Each side frame arm of a field rover is an aluminium box tube with 5 mm walls, 90 mm wide inside. The block that carries a pair of wheels is bolted under its floor, and this piece backs the bolts up from inside.

- Four M10 screws pass down through the floor at (±15, ±56) mm from the pivot's centre, x across the tube. They thread into the block.
- The wheels stand outboard and lever the block off the floor. With bumps and skidding turns, the two inboard screws pull 9 kN each and the two outboard ones 5 kN each.
- A battery slides along the tube 22 mm above the floor.
- The piece must go in through the tube's open end.
- Eight a year.

The tube's side walls are what can carry 28 kN, so the pull has to reach them across a 90 mm span. The screws bend that span with about 460 N m. The 5 mm floor alone, over a 150 mm length, would see some 860 MPa and yield. A 12 mm plate of 7075-T6, counted without the metal taken by its countersinks, sees about 180 MPa.

It is 88 mm wide, so it slides into the tube and still bears close to both corners, and 150 mm long to cover the screws.

The heads are countersunk. An ordinary M10 cap head on a 12 mm plate would stand exactly at 22 mm and touch the battery. The blank is laser-cut, drilled and countersunk in a jig, and anodised.

The part in CadQuery (millimetres):

```python
"""Pivot doubler."""

import cadquery as cq

CLEAR = {3: 3.4, 4: 4.5, 5: 5.5, 6: 6.6, 8: 9, 10: 11, 12: 13.5}
PIVOT_DOUBLER = (88, 150, 12)
BLOCK_BOLTS = (30, 112)


def countersink(size):
    """For the head of an ISO 10642 screw."""
    return 2 * 1.12 * size


doubler = (
    cq.Workplane("XY")
    .box(*PIVOT_DOUBLER, centered=(True, True, False))
    .edges("|Z")
    .fillet(6)
    .faces(">Z")
    .workplane(origin=(0, 0, 0))
    .rarray(*BLOCK_BOLTS, 2, 2)
    .cskHole(CLEAR[10], countersink(10), 90)
)

result = doubler
```
